A maze robot's battery needs a home on the floor plate, and the same part should aim three sensor boards. Origin: the axle's middle on the plate's top; forward is −y; mm.

The pack is 43 wide, 25 long and 12 high, centred at y = −11. In a crash it pushes with 16 N, forward or back. A strap 10 wide passes down beside its middle through the plate. Sensor boards, 14 wide and 1.6 thick, lie on 4.7 hexagon pillars 15 high at (0, −28) and (±24.5, −24.5). They extend 10 behind their pillars and point straight ahead and 15° forward of sideways. One screw each can't stop them turning.

The plate has a 3.2 hole at (−9.5, 10). The battery's connector, 6.8 wide and 18 long, with a groove for a cable tie across its top at y = 30, must be held at x = −9.5, between y = 23 and 41, high enough for fingers to pinch its plug. 300 a year, no tooling.

One printed PETG tray does all three jobs, and it prints flat on its floor.

A front wall 9 mm thick takes the forward crash. The front sensor's pillar passes through it in a 5.8 mm round hole, which fits the hexagon at any angle and locates the tray. One M3 screw, with its nut in a hexagon pocket, fixes the rest.

The wall rises to the sensor boards, and nests with 0.2 mm of play in its top stop them turning. It widens from 24 to 38 mm to reach the side boards, at 45 degrees so that it needs no support.

Behind the pack stands a lip 2.4 mm thick and 6.4 mm high. In a reverse crash it sees at most 16 × 4.4 / 46.7 = 1.5 MPa. Short cheeks at its ends keep the pack from sliding into the side pillars, and stop short of the strap.

A tail 6.4 mm high carries the connector clear of the plate, with a tunnel for a cable tie.

The part in FreeCAD (millimetres):

```python
"""Battery stop. A tray, located by the front sensor's pillar and one screw. Its wall and lip take the pack in a crash either way,
nests in the wall's top aim the three sensors, and its tail holds the battery socket up where finger and thumb can pinch the plug."""

import math

import FreeCAD as App
import Part
from FreeCAD import Vector

SENSOR_PILLAR_L = 15
PCB_T = 1.6
NUT_POCKET_AF = 5.8
CLAMP_HOLE = 3.4
FRONT_SENSOR_Y = -28
SIDE_SENSOR, SIDE_SENSOR_AIM = (24.5, -24.5), 15
SENSOR_L, SENSOR_W, SENSOR_TAIL, SENSOR_CORNER = 32, 14, 10, 1
RCY = (2, 2.5, 6.8, 4, 0, 8, 5.2, 2.6, 16)  # JST RCY, on leads: ways, pitch, width, height, back, mouth, and the plug's width, height and end
RCY_GROOVE_X = -3
BATTERY_W = 43
BATTERY_L = 25
BATTERY_Y = -11
BATTERY_FRONT, BATTERY_REAR = BATTERY_Y - BATTERY_L / 2, BATTERY_Y + BATTERY_L / 2
BATTERY_SOCKET = (-9.5, 33)
TIE_W = 2.5
TIE_T = 1
TIE_PLAY = 0.5
STOP_FLOOR_W, STOP_FLOOR_T, STOP_PLAY, STOP_EDGE = 42, 2, 0.4, 0.4
WALL_T, WALL_FOOT_W, WALL_TOP_W, WALL_FLARE_Z = 9, 24, 38, 5
WALL_HOLE, NEST_PLAY = 5.8, 0.2  # the pillar passes at any angle
REAR_LIP_T, REAR_LIP_H, CHEEK_L = 2.4, 6.4, 6.5
STOP_SCREW, STOP_BOSS_D, STOP_NUT_Z = (BATTERY_SOCKET[0], 10), 10, 2
TIE_Y, TIE_Z = BATTERY_SOCKET[1] + RCY_GROOVE_X, 3.2
SENSORS = [(0, FRONT_SENSOR_Y, -90), (*SIDE_SENSOR, -SIDE_SENSOR_AIM), (-SIDE_SENSOR[0], SIDE_SENSOR[1], 180 + SIDE_SENSOR_AIM)]  # x, y, heading

top, rear = SENSOR_PILLAR_L + PCB_T, BATTERY_REAR + STOP_PLAY
flare = (WALL_TOP_W - WALL_FOOT_W) / 2

# front wall
half = [(WALL_FOOT_W / 2, 0), (WALL_FOOT_W / 2, WALL_FLARE_Z), (WALL_TOP_W / 2, WALL_FLARE_Z + flare), (WALL_TOP_W / 2, top)]
points = [Vector(x, BATTERY_FRONT, z) for x, z in half + [(-x, z) for x, z in reversed(half)]]
stop = Part.Face(Part.makePolygon(points + points[:1])).extrude(Vector(0, -WALL_T, 0))

# nests
nest = Part.makeBox(SENSOR_L + 2 * NEST_PLAY, SENSOR_W + 2 * NEST_PLAY, top, Vector(-SENSOR_TAIL - NEST_PLAY, -SENSOR_W / 2 - NEST_PLAY, 0))
nest = nest.makeFillet(SENSOR_CORNER + NEST_PLAY, [e for e in nest.Edges if e.BoundBox.ZLength > top / 2])
for x, y, heading in SENSORS:
    placement = App.Placement(Vector(x, y, SENSOR_PILLAR_L - STOP_PLAY), App.Rotation(Vector(0, 0, 1), heading))
    stop = stop.cut(nest.transformed(placement.toMatrix()))
stop = stop.makeChamfer(STOP_EDGE, [e for e in stop.Edges if e.CenterOfMass.z > top - 0.01])

# floor
floor = Part.makeBox(STOP_FLOOR_W, rear - BATTERY_FRONT, STOP_FLOOR_T, Vector(-STOP_FLOOR_W / 2, BATTERY_FRONT, 0))

# rear lip, with cheeks that keep the pack off the side sensors' pillars; tail and screw boss
inner_w = BATTERY_W + 2 * STOP_PLAY
outer_w = inner_w + 2 * REAR_LIP_T
lip = Part.makeBox(outer_w, CHEEK_L + REAR_LIP_T, REAR_LIP_H, Vector(-outer_w / 2, rear - CHEEK_L, 0))
lip = lip.cut(Part.makeBox(inner_w, CHEEK_L, REAR_LIP_H, Vector(-inner_w / 2, rear - CHEEK_L, 0)))
tail = Part.makeBox(RCY[2], BATTERY_SOCKET[1] + RCY[5] - rear, REAR_LIP_H, Vector(BATTERY_SOCKET[0] - RCY[2] / 2, rear, 0))
boss = Part.makeCylinder(STOP_BOSS_D / 2, REAR_LIP_H, Vector(*STOP_SCREW, 0))
stop = stop.multiFuse([floor, lip, tail, boss]).removeSplitter()

# nut pocket
nut_r = NUT_POCKET_AF / 2 / math.cos(math.pi / 6)
corners = [Vector(STOP_SCREW[0] + nut_r * math.cos(i * math.pi / 3), STOP_SCREW[1] + nut_r * math.sin(i * math.pi / 3), STOP_NUT_Z) for i in range(6)]
stop = stop.cut(Part.Face(Part.makePolygon(corners + corners[:1])).extrude(Vector(0, 0, REAR_LIP_H)))

# the cable tie's tunnel
tie_w, tie_t = TIE_W + TIE_PLAY, TIE_T + TIE_PLAY
stop = stop.cut(Part.makeBox(RCY[2], tie_w, tie_t, Vector(BATTERY_SOCKET[0] - RCY[2] / 2, TIE_Y - tie_w / 2, TIE_Z - tie_t)))

for d, at in ((WALL_HOLE, (0, FRONT_SENSOR_Y)), (CLAMP_HOLE, STOP_SCREW)):
    stop = stop.cut(Part.makeCylinder(d / 2, top, Vector(*at, 0)))

result = stop.removeSplitter()
Part.show(result)
```
